This part presses down on a 16 mm drone arm where it lies between two centre plates; a matching half holds the arm from below. Measured from the arm's axis, the upper plate's underside is 10.5 mm up. Two M2.5 bolts rise from below, 11 mm to either side of the axis. They have to shut the clamp before the upper plate is fitted, then run on through that plate to nuts, and their plain shanks can reach 3 mm above the axis. Full rotor thrust pushes the arm up against the part with 73 N, and a hard landing can put 175 N in each bolt. It works outdoors in dry weather, and we need 8,000 a year.

The bolts must pull the clamp shut with no nut above it, so this half carries the thread itself. That calls for metal, and I mill it from 6061-T6, 5 mm thick along the arm.

The block is 27 mm wide and fills the height to the upper plate, which leaves 2.5 mm over the tube. Its lower face stops 0.2 mm above the axis, so the two halves close on the tube before they meet.

Both holes are tapped M2.5 but drilled out to 2.9 mm for the first 4 mm above the axis. Without that relief the plain shanks, which reach 3 mm up, would jam in the thread. This leaves 6.5 mm of thread, or 2.6 diameters, ample for 175 N. The bolts then stand out of the top as studs, and the upper plate drops over them.

CAD program (FreeCAD, mm):

```python
"""Tapped arm clamp."""

import FreeCAD as App
import Part
from FreeCAD import Vector

CLEAR_M25 = 2.9
GAP = 21
TUBE_D = 16
CLAMP_T = 5
CLAMP_W = 27
CLAMP_PITCH = 22
SPLIT = 0.2
CLAMP_RELIEF = 4  # up to this height above the tube's axis, the tapped holes are drilled clear for the plain part of their bolts


def arm_clamp(hole):
    """Half of a split clamp, about the tube's axis."""
    clamp = Part.makeBox(CLAMP_W, GAP / 2 - SPLIT, CLAMP_T, Vector(-CLAMP_W / 2, SPLIT, -CLAMP_T / 2))
    cuts = [Part.makeCylinder(TUBE_D / 2, CLAMP_T + 2, Vector(0, 0, -CLAMP_T / 2 - 1))]
    for x in (-CLAMP_PITCH / 2, CLAMP_PITCH / 2):
        cuts.append(Part.makeCylinder(hole / 2, GAP / 2 + 1, Vector(x, 0, 0), Vector(0, 1, 0)))
        cuts.append(Part.makeCylinder(CLEAR_M25 / 2, CLAMP_RELIEF, Vector(x, 0, 0), Vector(0, 1, 0)))
    for tool in cuts:
        clamp = clamp.cut(tool)
    return clamp.removeSplitter()


def make_tapped_arm_clamp():
    """The upper half. Its bolts come from below, shut the clamp before the top plate is on, and stand out as that plate's studs."""
    return arm_clamp(2.5)


result = make_tapped_arm_clamp()
Part.show(result)
```
